This part holds a cemented triplet on the axis of a microscope objective's barrel, within 0.01 mm. The barrel's bore is 16.4 ±0.004 and gauged on every piece; flat-ended neighbours touch the part at 0 and 6.1 and pass the clamping force of a nut. The triplet is 14 across, its rear face bulges backward at a radius of 24.8 with its vertex at 0, and its rim runs from 1.0 to 9.0, the front of it inside the next part. Two thousand are needed a year, for rooms at 5 to 40 °C.

Being within 0.01 of the axis needs a rim that almost fills the bore. I turn it to 16.395 ±0.006, about what a good lathe holds. Chosen at random, the worst pairs would bind by 0.005 or have 0.015 of play. Each rim is therefore gauged and matched to a barrel for 0.003 to 0.007, which avoids grinding but means that cells don't interchange.

The bulging rear face rests on the edge of a 13.4 bore. At that diameter the glass stands 24.8 - √(24.8² - 6.7²) = 0.92 ahead of its vertex, so the edge is at 0.92. The group can be shifted on it until it runs true to the rim, then glued in the 14.04 bore. That bore grips about 5 of the 8 mm rim, enough to hold the triplet while its front projects.

Brass C360, blackened, with seat, bore and rim cut in one chucking.

The part in FreeCAD (millimetres):

```python
"""Triplet cell."""

import math

import FreeCAD as App
import Part
from FreeCAD import Vector

EDGE = 0.15
CELL_PLAY = 0.005
GLUE_PLAY = 0.04
BARREL_Z = 0.3
BARREL_BORE = 16.4
NUT_THREAD_Z = (0.8, 4.1)
NUT_Z = BARREL_Z + NUT_THREAD_Z[0]
NUT_L = 2.8
TRIPLET = dict(d=14, z=23.9, radii=(24.8, -13.2, 11.7, -39.9), thick=(4, 1, 4.6), clear=13.4)
REAR_CELL_L = 9.1
MIDDLE_CELL_L = 10.9
TRIPLET_CELL_L = 6.1
REAR_CELL_Z = NUT_Z + NUT_L
MIDDLE_CELL_Z = REAR_CELL_Z + REAR_CELL_L
TRIPLET_CELL_Z = MIDDLE_CELL_Z + MIDDLE_CELL_L
CELL_D = BARREL_BORE - CELL_PLAY  # the same for all; each rim is then gauged and matched to a barrel


def sag(radius, d):
    """How far a spherical face stands ahead of its vertex at diameter d."""
    return radius - math.copysign(math.sqrt(radius**2 - d**2 / 4), radius)


def pocket(group, cell_z, length):
    """A cell's inside: the clear bore, the seat under the group's rear face, and the bore that it is glued in."""
    d = group["d"] + GLUE_PLAY
    seat = group["z"] + sag(group["radii"][0], group["clear"]) - cell_z
    return [(group["clear"], 0), (group["clear"], seat), (d, seat), (d, length, EDGE)]


def rim(d, length, edge=EDGE):
    return [(d, 0, edge), (d, length, edge)]


TRIPLET_CELL = rim(CELL_D, TRIPLET_CELL_L), pocket(TRIPLET, TRIPLET_CELL_Z, TRIPLET_CELL_L)


def chamfered(points):
    """An outline in the XZ plane, each chamfered corner replaced by its two ends."""
    corners = [Vector(p[0] / 2, 0, p[1]) for p in points]
    outline = []
    for i, (point, corner) in enumerate(zip(points, corners)):
        if len(point) > 2:
            for other in (corners[i - 1], corners[(i + 1) % len(corners)]):
                outline.append(corner + (other - corner).normalize() * point[2])
        else:
            outline.append(corner)
    return outline


def half_section(outside, inside):
    outline = chamfered(outside + inside[::-1])
    return Part.Face(Part.makePolygon(outline + outline[:1]))


def plain_ring(outside, inside):
    return half_section(outside, inside).revolve(Vector(0, 0, 0), Vector(0, 0, 1), 360)


result = plain_ring(*TRIPLET_CELL)
Part.show(result)
```
